- Carries a robot's tool drive and load, hung from the forearm's tip.
- Datum: pivot centre.
- Forearm tip: 146 mm wide, 54 mm radius, with a fixed cross shaft. A 40 × 80 × 19.75 mm taper roller bearing on each side, its cone shoulder 97 mm out; 50 × 72 × 8 mm seals inboard.
- The forearm swings from 17° below level, behind, up to 25° forward of vertical.
- Link pin: 335 mm ahead, 225 mm up, 60 mm across, held from 80 to 140 mm to one side, locked. Pull: 11 kN.
- Tool axis: 265 mm ahead. Reducer below: 158 mm pilot, face at −148 mm, sixteen M8 on a 174 mm circle. Motor above: face at −90 mm, 130 mm square, 110 mm spigot, four M8 on a 145 mm circle.
- Zero pin: 10 mm, into a hole in the forearm's side toward the link, 66 mm behind the pivot and level with it when the forearm is level.
- Bearing covers: 112 mm across, four M5 on a 96 mm circle. Grease plug: M10 × 1, into the room above the reducer.
- Load: 300 kg with 0.3 g; 2 kN m about the tool axis.
- IP54; 150 a year.

The housing joins three axes in two directions, with a motor inside. Ductile iron, sand-cast with a core, does that in one piece. Seen from above it is round about the tool axis, 120 mm in radius, with 17 mm walls and a 16 mm floor.

Two ears straddle the forearm. Behind the motor the floor is open between them, so the forearm can pass below level. The taper bearings push the ears apart. An 18 mm thick yoke, rising 40 mm above the floor, ties them together there.

The near wall climbs to the link pin's lug. The link pulls outside that lug and twists the wall, so it thickens inward below it. An M10 set screw locks the pin.

Reducer pilot and motor spigot share one axis, with an O-ring groove in the motor's face. The motor stands in a well, and an 8 mm hole drains splashes from its floor. That hole misses the motor's recess, which is 16 mm deep round a 12 mm flange, so by itself it would leave water 4 mm deep over the flange. A 6 mm hole therefore drains the recess from its rear corner away from the link, 86 mm from the tool axis and clear of the flange's rounded corner, slanting down at 45° and out through the neck. A tab with a 10 mm hole takes a pin that sets the wrist's zero.

CAD program (build123d, mm):

```python
"""Wrist housing."""

import math
from dataclasses import dataclass
from functools import cache
from build123d import *

FLANGE_X = -265
FRONT_PIN = (-335, 225)
LINK_Y = -172
DRAFT = math.tan(math.radians(1.5))
STOCK = 3  # on the machined faces and seats of a casting
LEAD = 0.8  # lead-in chamfer of seats
EDGE_BREAK = 0.4  # on the cut edges that a hand meets
PITCH = {4: 0.7, 5: 0.8, 6: 1, 8: 1.25, 10: 1.5, 12: 1.75, 16: 2}
UP = (0, 0, 1)
DOWN = (0, 0, -1)
NEAR = (0, -1, 0)
FAR = (0, 1, 0)


def polar(r, angle, centre=(0, 0)):
    return (centre[0] + r * math.cos(math.radians(angle)), centre[1] + r * math.sin(math.radians(angle)))


def ring(count, r, first=0, centre=(0, 0)):
    return [polar(r, first + 360 * k / count, centre) for k in range(count)]


def groups(r, first, offsets):
    """Three groups of holes, as on the output of a cycloidal reducer."""
    return [polar(r, first + 120 * k + offset) for k in range(3) for offset in offsets]


def rectangle(u0, u1, v0, v1, r):
    return [(u0, v0, r), (u1, v0, r), (u1, v1, r), (u0, v1, r)]


def centred(size, r, at=(0, 0)):
    return rectangle(at[0] - size[0] / 2, at[0] + size[0] / 2, at[1] - size[1] / 2, at[1] + size[1] / 2, r)


def swung(corners, angle, centre=(0, 0)):
    """Corners or spots turned by an angle and moved to a centre."""
    return [(*polar(math.hypot(u, v), math.degrees(math.atan2(v, u)) + angle, centre), *rest) for u, v, *rest in corners]


@dataclass(frozen=True)
class Motor:
    """An AC servo motor. z = 0 is its flange face, the shaft points to +z."""
    frame: float
    corner: float  # radius over the flange's corners
    flange: float
    body: float  # length without the encoder cap
    cap: tuple  # diameter, length
    spigot: float
    bolt: int
    bolt_r: float
    shaft: tuple  # diameter, length
    key: tuple  # width, height, length, DIN 6885
    draw_screw: int
    o_ring: int
    seal: tuple  # the oil seal in its nose


@dataclass(frozen=True, eq=False)
class Reducer:
    """A cycloidal reducer. z = 0 is its output face, the case lies toward +z. Hole patterns are as seen on the output face."""
    length: float
    output_r: float
    nose: float  # where the case begins
    case_r: float
    flange: tuple  # radius, from, to
    case_bolts: tuple  # size, spots
    output_bolts: tuple  # (size, thread depth, spots), ...
    bore_r: float
    first_crank: float  # degrees
    pins: int
    gears: tuple  # module, teeth of the input gear, teeth of a planet, from, to
    bearings: tuple  # the two main bearings: bore, outside, width, where the first begins
    disc: float  # from one cycloid disc to the other

    @property
    def crank_r(self):
        return self.gears[0] * (self.gears[1] + self.gears[2]) / 2

    @property
    def carrier_r(self):
        return min(self.output_r, (self.bearings[1] - 1) / 2)

    @property
    def ratio(self):
        return 1 + self.pins * self.gears[2] / self.gears[1]


SMALL_MOTOR = Motor(130, 81, 12, 160, (84, 52), 110, 8, 72.5, (22, 50), (6, 6, 20), 6, 116, (22, 35, 7))
J4_REDUCER = Reducer(72, 68, 4, 79, (95, 27, 49), (8, ring(16, 87, 11.25)), ((12, 20, groups(55, 60, (-12.5, 12.5))),), 19, 0, 40, (1, 20, 45, 8, 18), (120, 137, 9, 25), 12)
J4_OUTPUT_Z = -197
MOTOR_GAP = {"J2": 178, "J3": 148, "J4": 107}  # from a reducer's output face to its motor's flange
O_RING_GROOVE = (4, 2.3)  # for a 3 mm cord: squeezed 23%, filled to 77%
PLUG = (10, 1, 10)  # grease plugs: thread, pitch, depth
EYE_R, EYE_WIDTH, EYE_GAP = 54, 60, 2
PIVOT_BEARING = (40, 80, 19.75, 18, 16)  # bore, outside, width, cone, cup
LINK_SEAL = (60, 80, 8)
WRIST_SEAL = (50, 72, 8)
LOCK_SCREW, LOCK_GROOVE = (10, 25), (12, 2)  # a set screw holds each link pin and the wrist shaft in a groove: width, depth
LINK_FAR = LINK_Y + EYE_WIDTH / 2
LUG_NEAR, LUG_FAR = LINK_FAR + EYE_GAP, LINK_FAR + EYE_GAP + EYE_WIDTH  # the two faces of the link pin's lug
WRIST_R, WRIST_WALL, WRIST_BOTTOM, NECK_R, EAR_Y = 120, 17, -90, 97, (75, 124)
NECK_BLEND, WRIST_FLOOR = 6, 16
WRIST_NEAR_WALL = [(-395, WRIST_BOTTOM, 0), (-130, WRIST_BOTTOM, 150), (10, -50, 10), (10, 52, 10), (-170, 56, 300), (-298, 235, 8), (-350, 235, 8), (-344, 110, 200), (-395, 0, 0)]
WRIST_FAR_WALL = [(-395, WRIST_BOTTOM, 0), (-130, WRIST_BOTTOM, 150), (10, -50, 10), (-5, 53, 10), (-170, 0, 200), (-395, 0, 0)]
WRIST_NECK = [(-130, 40, 0), (-103, 40, 0), (-82, 100, 30), (-82, 320, 0), (-130, 320, 0)]  # y, z: the wall thickens inward under the lug, which the link twists
WRIST_YOKE = [(-110, -100, 0), (110, -100, 0), (110, 16, 0), (72, -34, 20), (-72, -34, 20), (-110, 16, 0)]  # y, z: ties both ears together against their bearings' thrust
WRIST_WELL = [(-400, -145, 20), (-138, -72, 20), (-138, 72, 20), (-400, 145, 20)]  # x, y: the motor's room ahead of the yoke
WRIST_THROAT = rectangle(-120, 100, -80, 80, 30)  # x, y: the forearm's room behind it
WELL_DRAIN = ((-151, 0), 8)  # lets splash water out: place, diameter
RECESS_DRAIN = (86, 6)  # the same for the motor's recess, from its rear far corner down at 45 degrees: distance from J4, diameter
WRIST_WINDOW = [(-236, -4, 9), (-88, -2, 7), (-90, 14, 7), (-172, 42, 250), (-246, 94, 12)]
WRIST_LIP = [(2, 45, 0), (-30, 51, 40), (-62, 104, 0), (2, 104, 0)]  # blunts the edge where the slanted wall runs out
WRIST_BADGE = [(-241, -46, 4), (-223, -68, 4), (-112, -68, 4), (-91, -46, 4), (-112, -24, 4), (-223, -24, 4)]
WRIST_TAB, WRIST_TAB_HOLE = rectangle(30, 80, -24, 24, 5), (66, 0)
WRIST_COVER_R, WRIST_COVER_SCREWS = 56, ring(4, 48, 45)
WRIST_CUP_Y = 117  # back of each cup
J4_SEAT_Z, J4_MOTOR_Z = J4_OUTPUT_Z + J4_REDUCER.flange[2], J4_OUTPUT_Z + MOTOR_GAP["J4"]
BEARING_FIT = 0.03


def side(y):
    return Plane.XZ.offset(-y)


def level(z):
    return Plane.XY.offset(z)


def across(x):
    return Plane.YZ.offset(x)


def on_y(y, spots, centre=(0, 0)):
    return [(centre[0] + u, y, centre[1] + v) for u, v in spots]


def on_z(z, spots, centre=(0, 0)):
    return [(centre[0] + u, centre[1] + v, z) for u, v in spots]


def outline(corners, inset=0.0):
    """The face within rounded corners, or a circle, drawn in by inset."""
    if not isinstance(corners, list):
        return Face(Wire.make_circle(corners[2] - inset, Plane((corners[0], corners[1], 0))))
    points = [Vector(u, v) for u, v, _ in corners]
    hand = math.copysign(1, sum(a.cross(b).Z for a, b in zip(points, points[1:] + points[:1])))
    bends = []
    for k, (point, (_, _, r)) in enumerate(zip(points, corners)):
        into, out = (point - points[k - 1]).normalized(), (points[(k + 1) % len(points)] - point).normalized()
        turn = math.atan2(into.cross(out).Z, into.dot(out))
        inward = (out - into).normalized()
        point += inward * (inset * hand * math.copysign(1, turn) / math.cos(turn / 2))
        r = r and max(r - inset * hand * math.copysign(1, turn), 1)
        run = r * abs(math.tan(turn / 2))
        bends.append((point - into * run, point + inward * (r / math.cos(turn / 2) - r), point + out * run, out, r))
    edges = []
    for (start, middle, end, out, r), following in zip(bends, bends[1:] + bends[:1]):
        if (following[0] - end).dot(out) <= 0:
            raise ValueError(f"two corner radii overlap near {end}")
        if r:
            edges.append(Edge.make_three_point_arc(start, middle, end))
        edges.append(Edge.make_line(end, following[0]))
    return Face(Wire(edges))


def slab(corners, a, b, edge=4, parting=None, plane=side, draft=DRAFT, inset=0):
    """A cast body between the levels a and b: widest at the parting, drafted away from it, its two rims rounded by edge (one radius, or one for each)."""
    parting = (a + b) / 2 if parting is None else min(max(parting, min(a, b)), max(a, b))
    with BuildPart() as body:
        loft([plane(h) * outline(corners, inset + draft * abs(h - parting)) for h in dict.fromkeys((a, parting, b) if draft else (a, b))], ruled=True)
        for h, r in zip((a, b), edge if isinstance(edge, tuple) else (edge, edge)):
            if r:
                fillet(rim(body.part, plane(h)), r)
    return body.part


def rim(shape, plane):
    """The edges of a shape that lie in a plane."""
    return [e for e in shape.edges() if all(abs(plane.to_local_coords(e @ t).Z) < 1e-4 for t in (0, 0.5, 1))]


def window(corners, a, b, parting=None, plane=side):
    """The sand that forms a through opening: narrowest at the parting."""
    return slab(corners, a, b, 0, parting, plane, -DRAFT)


def prism(corners, a, b, plane=side, edge=0):
    return slab(corners, a, b, edge, plane=plane, draft=0)


def turned(profile):
    """The solid of a profile (r, z) or (r, z, radius) about Z. A negative radius is a chamfer."""
    points, corners = [Vector(corner[:2]) for corner in profile], []
    for k, (u, v, r, *_) in enumerate((*corner, 0) for corner in profile):
        ends = [points[k] + (points[k] - points[j % len(points)]).normalized() * r for j in (k - 1, k + 1)]
        corners += [(end.X, end.Y, 0) for end in ends] if r < 0 else [(u, v, r)]
    with BuildPart() as body:
        revolve(Plane.XZ * outline(corners), Axis.Z)
    return body.part


@dataclass(frozen=True)
class Cut:
    """A row of a piece's machining table. at: points on the finished face; out: the way out of the metal.

    kind: "face" (takes the stock off a round pad, or off a w x h one), "bore", "seat" (a bore to H7, with a lead-in),
    "mouth" (the lead-in at a seat's other end), "groove", "slot", "drill", "ream", "sink" (flat-bottomed), "tap", "rim" (breaks the edge round a pad) or "lip" (that round a hole).
    hollow: the diameter that is already open. sunk: the depth of a thread's countersink. span: the angles between which such an edge stands free.
    """
    name: str
    kind: str
    at: list
    out: tuple
    d: object
    depth: float = 0
    hollow: float = 0
    above: float = 0
    pitch: float = 0
    through: bool = False
    sunk: float = 0
    span: tuple = ()

    @property
    def lead(self):
        return self.pitch or PITCH[self.d]

    @property
    def tap_drill(self):
        return round(self.d - self.lead + 0.01, 1)

    @property
    def drilled(self):
        return self.depth + (0 if self.through else 3 * self.lead if self.kind == "tap" else 2 * (self.kind == "ream"))


def face(name, at, out, d, hollow=0, above=STOCK + 1):
    return Cut(name, "face", at, out, d, 0, hollow, above)


def seat(name, at, out, d, depth, hollow=None):
    return Cut(name, "seat", at, out, d, depth, d - 2 * STOCK - 2 if hollow is None else hollow)


def bore(name, at, out, d, depth, hollow=None, above=0):
    return Cut(name, "bore", at, out, d, depth, d - 2 * STOCK - 2 if hollow is None else hollow, above)


def drill(name, at, out, d, depth, through=True, above=0):
    return Cut(name, "drill", at, out, d, depth, above=above, through=through)


def sink(name, at, out, d, depth, above=0):
    return Cut(name, "sink", at, out, d, depth, above=above)


def tap(name, at, out, d, depth, through=False, pitch=0, above=0, sunk=0):
    return Cut(name, "tap", at, out, d, depth, pitch=pitch, through=through, above=above, sunk=sunk)


def ream(name, at, out, d, depth, through=False):
    return Cut(name, "ream", at, out, d, depth, through=through)


def rim_break(name, at, out, d, room=2, span=()):
    """room: how far under the face the chamfer mill's point may go."""
    return Cut(name + ", break the edge", "rim", at, out, d, room, span=span)


def drafted(size, height):
    """What is left of a boss's width at this height over its parting."""
    return round(size - 2 * DRAFT * abs(height), 1)


def grease_port(name, at, out, length, spot=16):
    """A spot face and a plug's thread, with the hole running on to the grease room."""
    return [sink(name + ", spot face", at, out, spot, 0, above=6), tap(name, at, out, PLUG[0], PLUG[2], pitch=PLUG[1]), drill(name + ", way", at, out, 6, length)]


def lock_thread(pin, y, angle):
    """The thread of the set screw that holds a link pin in its lug."""
    return tap("pin set screw", on_y(y, [polar(EYE_R + 1, angle, pin)]), on_y(0, [polar(1, angle)])[0], LOCK_SCREW[0], EYE_R + 1 - LINK_SEAL[0] / 2 + LOCK_GROOVE[1], True, above=1)


def ring_groove(name, at, out, bore_d):
    """The groove of an O-ring in a face."""
    return Cut(name, "groove", [at], out, bore_d - 1 + 2 * O_RING_GROOVE[0], O_RING_GROOVE[1], bore_d - 1)


def motor_seat(name, motor, at, out, depth, cored=None, pad=None, above=STOCK + 1):
    """Face, spigot bore and O-ring groove for a motor's flange."""
    hollow = (cored or motor.spigot) - 2 * STOCK - 2
    return [face(f"{name} motor face", [at], out, pad or 2 * motor.corner + 4, hollow, above),
            seat(f"{name} motor spigot", [at], out, motor.spigot, depth, hollow),
            ring_groove(f"{name} motor O-ring", at, out, motor.o_ring)]


def edge_chip(cut):
    """What the chamfer mill takes off a rim or a lip; it runs on a little into the air at both ends."""
    inset, low = 2 * EDGE_BREAK, -2 * EDGE_BREAK
    with BuildPart() as chip:
        if isinstance(cut.d, tuple):
            pad = centred(cut.d[:2], cut.d[2])
            extrude(level(low) * outline(pad, -EDGE_BREAK / 2), EDGE_BREAK - low, UP)
            loft([level(low) * outline(pad, -EDGE_BREAK), level(EDGE_BREAK) * outline(pad, inset)], ruled=True, mode=Mode.SUBTRACT)
        else:
            r, way, (start, end) = cut.d / 2, 1 if cut.kind == "rim" else -1, cut.span or (0, 360)
            section = [(r - way * inset, EDGE_BREAK, 0), (r + way * EDGE_BREAK, EDGE_BREAK, 0), (r + way * EDGE_BREAK, low, 0)]
            revolve(Plane.XZ.rotated((0, 0, start)) * outline(section), Axis.Z, end - start)
    return chip.part


def machine(cuts):
    """Takes the rows of a machining table off the part that is being built."""
    for cut in cuts:
        if cut.kind in ("rim", "lip"):
            tool = edge_chip(cut)
        elif cut.kind == "slot":
            with BuildSketch(mode=Mode.PRIVATE) as slot:
                SlotOverall(*cut.d)
            tool = extrude(slot.sketch, cut.depth, DOWN, mode=Mode.PRIVATE)
        elif isinstance(cut.d, tuple):
            w, h, r = (*cut.d, 10)[:3]
            tool = extrude(outline(rectangle(-w / 2, w / 2, -h / 2, h / 2, r)), cut.above, UP, mode=Mode.PRIVATE)
        else:
            r, inner = cut.d / 2, cut.hollow / 2 * (cut.kind == "groove")
            steps = {"seat": [(r + LEAD, 0), (r, -LEAD), (r, -cut.depth)], "mouth": [(r + LEAD, 0), (r - LEAD, -2 * LEAD)]}.get(cut.kind, [(r, cut.above), (r, -cut.depth)])
            if cut.sunk:
                steps[:1] = [(r + cut.sunk + cut.above, cut.above), (r, -cut.sunk)]
            if cut.drilled > cut.depth:
                core = cut.tap_drill / 2 if cut.kind == "tap" else r - 0.1
                steps += [(core, -cut.depth), (core, -cut.drilled)]
            tool = turned([(inner, steps[0][1]), *steps, (inner, steps[-1][1])])
        with Locations(*[flat_on(point, cut.out) for point in cut.at]):
            add(tool, mode=Mode.SUBTRACT)


def flat_on(point, out):
    """A place on a face, with its x along the piece's x (along y on faces that look along x)."""
    x = Vector(0, 1, 0) if abs(out[0]) > 0.99 else Vector(1, 0, 0)
    return Plane(point, x_dir=x - Vector(out).normalized() * x.dot(Vector(out).normalized()), z_dir=out).location


J4_AT = (FLANGE_X, 0)


def wrist_plan(r, end):
    """The wrist from above: round about J4, with two straight sides."""
    with BuildSketch() as plan:
        with Locations(J4_AT):
            Circle(r)
            Rectangle(end - FLANGE_X, 2 * r, align=(Align.MIN, Align.CENTER))
    return plan.sketch


@cache
def wrist_casting():
    floor = WRIST_BOTTOM + WRIST_FLOOR
    with BuildPart() as wrist:
        add(slab(WRIST_NEAR_WALL, 0, -WRIST_R - 2, 0, 0, draft=DRAFT * 0.7))
        add(slab(WRIST_FAR_WALL, 0, WRIST_R + 2, 0, 0, draft=DRAFT * 0.7))
        extrude(level(-100) * wrist_plan(WRIST_R, 60), 400, mode=Mode.INTERSECT)
        inside = extrude(level(floor) * wrist_plan(WRIST_R - WRIST_WALL, 60), 400, mode=Mode.PRIVATE)
        yoke = prism(WRIST_YOKE, FLANGE_X, 20, across) - prism(WRIST_WELL, floor, 40, level, (6, 0))
        add(inside - prism(WRIST_NECK, -400, -150, across) - yoke, mode=Mode.SUBTRACT)
        add(prism(WRIST_THROAT, -100, 0, level), mode=Mode.SUBTRACT)
        add(window(WRIST_WINDOW, -WRIST_R - 1, -80, -80), mode=Mode.SUBTRACT)
        add(slab(WRIST_BADGE, -WRIST_R - 1, -WRIST_R + 3, 0, -WRIST_R - 1), mode=Mode.SUBTRACT)
        for way in (-1, 1):
            add(slab((0, 0, WRIST_COVER_R + 1), way * (EAR_Y[0] + 1), way * (EAR_Y[1] + STOCK), (2, 0), 0))
        add(slab(WRIST_TAB, -WRIST_R + 2, -EAR_Y[0] - 6, 2, 0))
        add(slab((*FRONT_PIN, EYE_R + 1), LUG_NEAR - STOCK, LUG_FAR + STOCK, 0, 0))
        with Locations(J4_AT):
            add(turned([(0, J4_SEAT_Z - STOCK), (NECK_R, J4_SEAT_Z - STOCK), (NECK_R, WRIST_BOTTOM - 2.5, NECK_BLEND), (WRIST_R - 6, WRIST_BOTTOM + 4), (0, WRIST_BOTTOM + 4)]))
            pilot_r, spigot_r, roof = J4_REDUCER.case_r - STOCK, SMALL_MOTOR.spigot / 2 - STOCK, J4_OUTPUT_Z + J4_REDUCER.length + 12
            add(turned([(0, -160), (pilot_r, -160), (pilot_r, roof, 4), (spigot_r, roof), (spigot_r, floor), (0, floor)]), mode=Mode.SUBTRACT)
        add(prism(swung(rectangle(*[way * (SMALL_MOTOR.frame / 2 - 2) for way in (-1, 1, -1, 1)], 8), 0, J4_AT), J4_MOTOR_Z + STOCK, floor + 1, level), mode=Mode.SUBTRACT)
        add(prism((0, 0, WRIST_SEAL[1] / 2 - STOCK - 2), -140, 140), mode=Mode.SUBTRACT)
        add(window((*FRONT_PIN, LINK_SEAL[0] / 2 - STOCK - 2), LUG_NEAR - 5, -20, LUG_FAR), mode=Mode.SUBTRACT)
        add(prism(WRIST_LIP, -400, -335, across), mode=Mode.SUBTRACT)
    return wrist.part


J4_MOTOR_BOLTS = on_z(J4_MOTOR_Z, ring(4, SMALL_MOTOR.bolt_r, 45, J4_AT))
WRIST_CUTS = [
    *[cut for out in (NEAR, FAR) for at in [[(0, out[1] * EAR_Y[1], 0)]] for cut in (
        face("ear face", at, out, 2 * WRIST_COVER_R + 6, WRIST_SEAL[1] - 12),
        seat("cup", at, out, PIVOT_BEARING[1] - BEARING_FIT, EAR_Y[1] - WRIST_CUP_Y + PIVOT_BEARING[2] + 4, WRIST_SEAL[1] - 12),
        bore("seal", at, out, WRIST_SEAL[1], EAR_Y[1] - EAR_Y[0], WRIST_SEAL[1] - 12),
        tap("cover screws", on_y(at[0][1], WRIST_COVER_SCREWS), out, 5, 12))],
    face("lug, near face", on_y(LUG_NEAR, [FRONT_PIN]), NEAR, 2 * EYE_R + 6, LINK_SEAL[0] - 10),
    seat("pin bore", on_y(LUG_NEAR, [FRONT_PIN]), NEAR, LINK_SEAL[0], EYE_WIDTH + 1, LINK_SEAL[0] - 10),
    ream("zero pin", on_y(-WRIST_R + 2, [WRIST_TAB_HOLE]), NEAR, 10, WRIST_R - EAR_Y[0] - 7, True),
    face("lug, far face", on_y(LUG_FAR, [FRONT_PIN]), FAR, 2 * EYE_R + 6, LINK_SEAL[0] - 10, 24),
    Cut("pin bore", "mouth", on_y(LUG_FAR, [FRONT_PIN]), FAR, LINK_SEAL[0]),
    face("J4 reducer face", on_z(J4_SEAT_Z, [J4_AT]), DOWN, 2 * NECK_R + 4, 2 * (J4_REDUCER.case_r - STOCK - 1)),
    seat("J4 reducer pilot", on_z(J4_SEAT_Z, [J4_AT]), DOWN, 2 * J4_REDUCER.case_r, 25),
    rim_break("lug", on_y(LUG_NEAR, [FRONT_PIN]), NEAR, drafted(2 * EYE_R + 2, EYE_WIDTH + STOCK)),
    rim_break("lug", on_y(LUG_FAR, [FRONT_PIN]), FAR, drafted(2 * EYE_R + 2, STOCK), 1.5, (-235, 65)),
    rim_break("neck", on_z(J4_SEAT_Z, [J4_AT]), DOWN, 2 * NECK_R),
    tap("J4 reducer screws", on_z(J4_SEAT_Z, J4_REDUCER.case_bolts[1], J4_AT), DOWN, 8, 16),
    *motor_seat("J4", SMALL_MOTOR, (*J4_AT, J4_MOTOR_Z), UP, 8, pad=(SMALL_MOTOR.frame + 2, SMALL_MOTOR.frame + 2, 5), above=17),
    tap("J4 motor screws", J4_MOTOR_BOLTS, UP, 8, 15),
    drill("well drain", on_z(WRIST_BOTTOM + WRIST_FLOOR, WELL_DRAIN[:1]), UP, WELL_DRAIN[1], WRIST_FLOOR),
    drill("recess drain", on_z(J4_MOTOR_Z - (NECK_R - RECESS_DRAIN[0]), [polar(NECK_R, 45, J4_AT)]), (0.5, 0.5, -math.sqrt(0.5)), RECESS_DRAIN[1], 20, above=4),  # drilled from outside the neck
    *grease_port("J4 filler", [(FLANGE_X, 3 - NECK_R, -121)], NEAR, 22),
    lock_thread(FRONT_PIN, (LUG_NEAR + LUG_FAR) / 2, 60),
]
casting = wrist_casting()
cuts = WRIST_CUTS

with BuildPart() as piece:
    add(casting)
    machine(cuts)

result = piece.part
```
